- Needed: a cover for the outer side of a robot's track, to keep stones and insulation out of the wheels. 300 a year.
- Datum: the point midway between the two axles, on the track's mid-plane.
- Wheels: axles 204 mm apart, wheels 6 mm thick. The belt's inner face runs 44.1 mm from each axle, and the lower run can be pushed up 0.8 mm.
- Supports: six M3 threaded ends, 4 mm outboard, at 42 mm either side of the middle and at heights of -27, 0 and +27 mm.
- One axle is adjustable, 6 mm outward, and 8 inward to take the belt off. Its bolt head stands 10.8 mm outboard.
- Each wheel's four screws, on a 16 mm circle with 5.6 mm heads, must stay reachable.
- Stones, pipe ends and gravel knock and scrape it, wet or dry, from -10 to 50 °C. The belt's edge reaches 25.5 mm outboard.

The cover scrapes and gets knocked, so I want a tough sheet that bends and slides: 3 mm HDPE. Its inner face sits 1 mm from the wheels, too close for larger stones.

The outline is a long slot shape of 41 mm radius round both axles. That leaves 3.1 mm to the belt, or 2.3 mm where a pipe pushes the lower run up. At the adjustable end the gap grows as the axle is moved out, to 9.1 mm at the full 6 mm. Stones up to that size can get in there, as far as the wheel's side, so there the cover misses its need. A plate 6 mm longer at that end is no cure: it would stand 2.9 mm into the belt until the axle is moved out. Once the axle has been moved out, that end must be checked and cleared of stones before every run.

A 48 mm window at each axle leaves bolt and wheel screws open. The screw heads reach 11 mm from the axle. With the axle 8 mm inward that becomes 19 mm, still inside the window's 24 mm radius.

The six screw holes are countersunk, so no head catches what gets in beside the belt. Windows, holes and outline are all milled from one side in one set-up. The plate is the same for the left and right tracks.

The part in build123d (millimetres):

```python
"""Outer deflector. The origin is midway between the axles on the plate's outer face, 7 mm outboard of the track's mid-plane; x runs along the track, y up and z outboard."""

from build123d import *

PITCH, LINKS, TEETH = 24, 29, 12
WHEELBASE = (LINKS - TEETH) * PITCH / 2
AXLE_Y = WHEELBASE / 2
GUARD_T = 3
GUARD_R = 41
OUTER_WINDOW = 48
GUARD_SCREW_Y, GUARD_SCREW_Z = 42, 27
CLEAR = {2: 2.2, 3: 3.4, 4: 4.5, 5: 5.5, 6: 6.6}
SINK_CROSS = 6.3
GUARD_TIES = [(y, z) for y in (-GUARD_SCREW_Y, GUARD_SCREW_Y) for z in (-GUARD_SCREW_Z, 0, GUARD_SCREW_Z)]


def deflector_outline(window, slot=0):
    with BuildSketch() as outline:
        SlotCenterToCenter(WHEELBASE, 2 * GUARD_R)
        with Locations((-AXLE_Y, 0), (AXLE_Y, 0)):
            Circle(window / 2, mode=Mode.SUBTRACT)
        if slot:  # not used for this plate: it would lengthen one window toward the middle
            with Locations((slot / 2 - AXLE_Y, 0)):
                SlotCenterToCenter(slot, window, mode=Mode.SUBTRACT)
    return outline.sketch


outline = deflector_outline(OUTER_WINDOW)

with BuildPart() as plate:
    extrude(outline, -GUARD_T)
    with Locations(*GUARD_TIES):
        CounterSinkHole(CLEAR[3] / 2, SINK_CROSS / 2, counter_sink_angle=90)

result = plate.part
```
